The back of a robot thumb's tip is finished with a flat band, made apart from the cap under it.

- The cap offers a land along the thumb. Seen from the side, with y toward the grip and z from the tip's hinge, it runs through −3.6/7, −1.5/19.6 and −2.8/33.4, with a 12 mm radius at the middle point.
- The land's own support is 7.2 mm wide, and the cap around it is up to 12.8 mm wide.
- The cap starts at z 9.4; the band runs on below it, to z 7.
- The band must lie on the land without being forced, and stay on.
- It carries no grip load, only knocks and scuffs.
- 200 a year, so no mould.

Because the land bends at its middle, a straight strip would have to be sprung into place and would pull at its bond. This one is made in the bent shape. At 200 a year with no mould, that means PA12 sintered from powder, which is tough enough for knocks.

Both faces follow the land's line, 1.4 mm apart, so the thickness stays even. The width is 8.8 mm: it covers the 7.2 mm support with 0.8 mm to spare on each side and stays well inside the cap. The end toward the fingertip is rounded with a 4 mm radius, so no corner is left to catch there. The lower corners have 0.5 mm. A 1.6 mm hole goes through near the lower end. It takes no screw, and the cap has no hole to match: glue on the land alone holds the band.

The part in CadQuery (millimetres):

```python
"""Back strip. The flat band along the back of the thumb's tip."""

import cadquery as cq

STRIP, STRIP_T, STRIP_HALF = [(-5, 7), (-2.9, 19.6, 12), (-4.2, 33.4)], 1.4, 4.4  # the line of its face, its thickness and half width

(_, low), (_, _, bend), (_, high) = STRIP
top = high - 0.2

# The side view of the back strip, with its bend rounded on both faces
face = [(c[0], c[1]) for c in STRIP]
back = [(y + STRIP_T, z) for y, z in reversed(face)]
strip = (
    cq.Workplane("YZ", origin=(-STRIP_HALF, 0, 0))
    .polyline(face + back)
    .close()
    .extrude(2 * STRIP_HALF)
    .edges("|X and (not <Z) and (not >Z)")
    .fillet(bend)
)

# The front view, with small corners below and a round end above
outline = (
    cq.Workplane("XY", origin=(0, 0, low))
    .box(2 * STRIP_HALF, 20, top - low, centered=(True, True, False))
    .edges("|Y and <Z")
    .fillet(0.5)
    .edges("|Y and >Z")
    .fillet(STRIP_HALF - 0.4)
)

hole = cq.Workplane("XZ", origin=(0, 10, low + 2.8)).circle(1.6 / 2).extrude(20)

result = strip.intersect(outline).cut(hole)
```
